We need the rear end shield of a servo motor: it carries the floating bearing and the resolver. Take the joint face with the frame as datum, on the axis, plus into the motor, millimetres.

- Frame: 142 across, bore 122 × 9 for a spigot with a 2 mm O-ring, M6 threads at (±56, ±41), 4 mm dowel at (0, 66).
- Bearing 20 × 47 × 14 from 21 to 35; it must slide from −20 °C up. A wave spring fills 19 to 21.
- Resolver: 52 across, front face at 15, held by three M3 clamps on a 58 circle at 30, 150 and 270°, seated at −6.
- Socket: one M3 screw at (−45.5, 0).
- Cover: an octagon 128 across with 17 mm corners, joint at −19, spigot 108 × 8.5 with a 2 mm O-ring, M4 screws on 96 square. It fits tightly and must come off again.
- A plug of 9 × 7 with six wires comes through from the motor's inside near the top.

Radial load 230 N, spring 170 N. 2,500 a year.

Bearing and resolver sit on opposite sides of one wall, so a single casting, turned from both sides, keeps them in line. Gravity die cast A356 suits the volume and the thick hub.

The hub reaches 36 mm into the motor. Its bore is 47.02 mm: at −20 °C aluminium shrinks about 0.018 mm more than the steel ring, so the bearing still slides. A 4 mm wall, open to 38 mm, parts the spring's seat from the resolver's.

Around the resolver the web is 6 mm thick, and the clamps' threads run through it into the hub. A curved slot 12 mm wide, on a radius of 46 mm at the top, lets the plug through.

The outside is an octagon of 142 mm. The M6 heads' seats lie 6.5 mm below the rear face, under the cover. Two notches, 8 mm wide and 1.5 mm deep, let a screwdriver lift the cover against its O-ring.

The model, in build123d:

```python
"""Rear shield. Origin: the middle of its joint face, with Z into the motor and Y up.
Constants that end in _X count along the shaft from the face of the motor's front flange; REAR_X is the joint face."""

import functools
import math
from build123d import *

FRAME, FRAME_CORNER, FRAME_R = 142, 24, 2
HOUSING_X, HOUSING_L = -25, 252
REAR_X, REAR_T = HOUSING_X - HOUSING_L, 19
LEAD_IN = 0.5  # chamfer on the bearing's bore and the spigot's tip
PLAY = 0.04  # comes off the diameter of a spigot
CAST_DRAFT, CAST_STOCK = 2, 1.2  # gravity die castings
CLEAR = {3: 3.4, 4: 4.5, 5: 5.5, 6: 6.6}  # clearance holes
PITCH = {3: 0.5, 4: 0.7, 5: 0.8, 6: 1}
SINK = 0.3  # countersink at the mouth of a tapped or dowel hole
SEAL_LEAD = 20  # degrees, wherever a rubber lip or ring slides on
DOWEL_D, DOWEL_L, DOWEL_PRESS, DOWEL_PLAY = 4, 12, 0.02, 0.1  # ISO 2338 m6: half pressed in, half sliding
SEAT_D = 122
SPIGOT_L = 8.5
TIE_HOLES = [(sx * 56, sy * 41) for sx, sy in ((1, 1), (-1, 1), (-1, -1), (1, -1))]  # M6 into the frame
TIE_CBORE = 11.5
SHIELD_DOWEL = (0, 66)  # clocks the shield on the frame
RING_GROOVE_W = 2.7
RING_GROOVE_DEPTH = 1.6
RING_AT = 4
RING_LEAD = 2.2  # length of a bore's lead-in, whose mouth is 0.8 wider than the ring
REAR_BEARING, REAR_BEARING_X = (20, 47, 14), -256  # 6204
FLOAT_PLAY = 0.02  # its outer ring slides in the bore as the shaft grows, at -20 C too
REAR_HUB_D, REAR_HUB_ROOT_D, REAR_HUB_H, REAR_WEB_T = 62, 68, 36, 6
WAVE_GAP = 2
REAR_WALL_BORE, REAR_ROOM_D, REAR_TIE_SEAT = 38, 108, -12.5
WINDOW_R, WINDOW_W, WINDOW_ARC = 46, 12, 30  # curved slot for the resolver's leads
CLAMP_PCD, CLAMP_ANGLES, CLAMP_THREAD = 58, (30, 150, 270), 8.5
COVER_SQUARE, COVER_THREAD = 96, 9.5
PRY_AT, PRY_W, PRY_DEPTH, PRY_ANGLES = 77.5, 8, 1.5, (45, 225)  # notches under the cover's rim, for a screwdriver
SEAM = 0.8  # chamfer round the shield's joint face
RESOLVER_X = -262
RESOLVER_D = 52
RESOLVER_SOCKET_Y = -37
SOCKET_EAR = 8.5


def slope(degrees):
    return math.tan(math.radians(degrees))


def polar(radius, degrees):
    return radius * math.cos(math.radians(degrees)), radius * math.sin(math.radians(degrees))


def corners(length, width=None):
    return [(sx * length / 2, sy * (width or length) / 2) for sx, sy in ((1, 1), (-1, 1), (-1, -1), (1, -1))]


def outline(points, plane=Plane.XY):
    """A closed sketch through (u, v) points; a third number rounds that corner."""
    with BuildSketch(plane) as sketch:
        Polygon(*[p[:2] for p in points], align=None)
        for radius in sorted({p[2] for p in points if len(p) > 2}):
            spots = {(round(p[0], 3), round(p[1], 3)) for p in points if len(p) > 2 and p[2] == radius}
            fillet([v for v in sketch.vertices() if (round(v.X, 3), round(v.Y, 3)) in spots], radius)
    return sketch.sketch


def profile(points):
    """Half a section, (radius, z), to revolve about Z."""
    return outline(points, Plane.XZ)


def octagon(length, width, corner, radius, y=0):
    a, b = length / 2, width / 2
    half = [(a, corner - b), (a, b - corner), (a - corner, b), (corner - a, b)]
    return [(u, v + y, radius) for u, v in half + [(-u, -v) for u, v in half]]


def round_edge(part, diameter, z):
    """The circular edge of a part at that height that is nearest to a diameter."""
    edges = part.edges().filter_by(GeomType.CIRCLE).filter_by_position(Axis.Z, z - 0.01, z + 0.01)
    return min(edges, key=lambda edge: abs(2 * edge.radius - diameter))


def drill_depth(size, thread):
    """Depth, at full diameter, of the blind hole under a thread of that depth."""
    return thread + 2.5 * PITCH[size]


def tapped_hole(size, thread):
    """A countersunk blind tapped hole from z = 0 downward, with the drill's point."""
    r, core, depth = size / 2, (size - PITCH[size]) / 2, drill_depth(size, thread)
    with BuildPart() as hole:
        revolve(profile([(0, 0), (r + SINK, 0), (r, -SINK), (r, -thread), (core, -thread), (core, -depth), (0, -depth - core * slope(20))]), Axis.Z)
    return hole.part


DOWEL_IN, DOWEL_DRILLED = DOWEL_L / 2, DOWEL_L / 2 + 1
DOWEL_PILOT_D = DOWEL_D - 0.2


def dowel_hole(pressed):
    """From z = 0 downward: reamed, with a step for the dowel to stop on, or drilled for it to slide in."""
    r, core = ((DOWEL_D - DOWEL_PRESS) / 2, DOWEL_PILOT_D / 2) if pressed else ((DOWEL_D + DOWEL_PLAY) / 2,) * 2
    stop = [(r, -DOWEL_IN), (core, -DOWEL_IN)] if pressed else []
    with BuildPart() as hole:
        revolve(profile([(0, 0), (r + SINK, 0), (r, -SINK), *stop, (core, -DOWEL_DRILLED), (0, -DOWEL_DRILLED - core * slope(20))]), Axis.Z)
    return hole.part


def ring_mouth(seat_d, face, way):
    """The lead-in of a bore that takes an O-ring, from its face inward."""
    return [(seat_d / 2 + RING_LEAD * slope(SEAL_LEAD), face), (seat_d / 2, face + way * RING_LEAD)]


def spigot(seat_d, root, way):
    """Outside of a spigot from its root to its tip, with the O-ring's groove and a lead-in."""
    r, floor = (seat_d - PLAY) / 2, seat_d / 2 - RING_GROOVE_DEPTH
    near, far = RING_AT - RING_GROOVE_W / 2, RING_AT + RING_GROOVE_W / 2
    steps = [(r, 0), (r, near), (floor, near), (floor, far), (r, far), (r, SPIGOT_L - 1), (r - LEAD_IN, SPIGOT_L)]
    return [(radius, root + way * z) for radius, z in steps]


CLAMP_HOLES = [polar(CLAMP_PCD / 2, a) for a in CLAMP_ANGLES]
SOCKET_HOLE = (RESOLVER_SOCKET_Y - SOCKET_EAR, 0)
WAVE_FLOOR = REAR_BEARING_X - WAVE_GAP - REAR_X
RESOLVER_FLOOR = RESOLVER_X - REAR_X


@functools.cache
def rear_shield_casting():
    """As it leaves the die, which parts on the joint face."""
    s = CAST_STOCK
    seat, room, bore, wall, resolver = SEAT_D / 2, REAR_ROOM_D / 2 - s, REAR_BEARING[1] / 2 - s, REAR_WALL_BORE / 2 - s, RESOLVER_D / 2 - s
    with BuildPart() as casting:
        extrude(outline(octagon(FRAME, FRAME, FRAME_CORNER, FRAME_R), Plane.XY.offset(s).reverse()), REAR_T + 2 * s, taper=CAST_DRAFT)
        # Spigot and bearing hub
        revolve(profile([(0, 0), (seat + s + 0.4, 0), (seat + s, SPIGOT_L + s), (0, SPIGOT_L + s)]), Axis.Z)
        fillet(round_edge(casting, SEAT_D, s), 1.5)
        revolve(profile([(REAR_HUB_D / 2, REAR_HUB_H + s), (REAR_HUB_ROOT_D / 2, 0, 3), (seat - 7, 0, 2), (seat - 6, SPIGOT_L + s), (seat - 6, REAR_HUB_H + s)]), Axis.Z, mode=Mode.SUBTRACT)
        revolve(profile([(0, 0), (REAR_HUB_ROOT_D / 2, 0), (REAR_HUB_D / 2, REAR_HUB_H + s), (0, REAR_HUB_H + s)]), Axis.Z)
        # Cored room for the resolver and the bearing
        revolve(profile([(0, -REAR_T - s), (room, -REAR_T - s), (room - 0.7, -REAR_WEB_T - s, 2), (resolver, -REAR_WEB_T - s), (resolver - 0.7, RESOLVER_FLOOR - s, 1.5),
                         (wall, RESOLVER_FLOOR - s), (wall - 0.3, WAVE_FLOOR + s), (bore - 0.8, WAVE_FLOOR + s, 1.5), (bore, REAR_HUB_H + s), (0, REAR_HUB_H + s)]), Axis.Z, mode=Mode.SUBTRACT)
    return casting.part


def rear_shield_room():
    """The turned inside from the cover's side: the cover's seat and the resolver's."""
    room, resolver = REAR_ROOM_D / 2, RESOLVER_D / 2
    return [*ring_mouth(REAR_ROOM_D, -REAR_T, 1), (room, -REAR_WEB_T), (resolver + 0.3, -REAR_WEB_T), (resolver, 0.3 - REAR_WEB_T),
            (resolver, RESOLVER_FLOOR), (REAR_WALL_BORE / 2, RESOLVER_FLOOR)]


def rear_shield_bore():
    """The turned inside from the housing's side: the bearing's seat."""
    bore = (REAR_BEARING[1] + FLOAT_PLAY) / 2
    return [(bore + LEAD_IN, REAR_HUB_H), (bore, REAR_HUB_H - 1), (bore, WAVE_FLOOR), (REAR_WALL_BORE / 2, WAVE_FLOOR)]


over = REAR_HUB_H + 5
with BuildPart() as shield:
    add(rear_shield_casting())
    revolve(profile([(FRAME, 0), *spigot(SEAT_D, 0, 1), (SEAT_D / 2 - 10, SPIGOT_L), (SEAT_D / 2 - 10, REAR_HUB_H), *rear_shield_bore(), *reversed(rear_shield_room()),
                     (FRAME, -REAR_T), (FRAME, -REAR_T - 5), (0, -REAR_T - 5), (0, over), (FRAME, over)]), Axis.Z, mode=Mode.SUBTRACT)
    chamfer(shield.edges().filter_by_position(Axis.Z, -0.01, 0.01).filter_by(lambda e: e.position_at(0.5).length > SEAT_D / 2 + 5), SEAM)
    with Locations(SHIELD_DOWEL):
        add(dowel_hole(pressed=False), mode=Mode.SUBTRACT)
    with Locations(SOCKET_HOLE):
        Hole(1.5)
    with BuildSketch(Plane.XY.offset(-REAR_T)):
        for angle in PRY_ANGLES:
            SlotCenterPoint(polar(PRY_AT + PRY_W, angle), polar(PRY_AT, angle), PRY_W)
    extrude(amount=PRY_DEPTH, mode=Mode.SUBTRACT)
    with BuildSketch():
        SlotArc(Edge.make_circle(WINDOW_R, start_angle=90 - WINDOW_ARC / 2, end_angle=90 + WINDOW_ARC / 2), WINDOW_W)
    extrude(amount=REAR_T, both=True, mode=Mode.SUBTRACT)
    with Locations(*[Location((u, v, -REAR_T), (180, 0, 0)) for u, v in TIE_HOLES]):
        CounterBoreHole(CLEAR[6] / 2, TIE_CBORE / 2, REAR_T + REAR_TIE_SEAT)
    for places, z, size, thread in ((corners(COVER_SQUARE), -REAR_T, 4, COVER_THREAD), (CLAMP_HOLES, -REAR_WEB_T, 3, CLAMP_THREAD)):
        with Locations(*[Location((u, v, z), (180, 0, 0)) for u, v in places]):
            add(tapped_hole(size, thread), mode=Mode.SUBTRACT)

result = shield.part
```
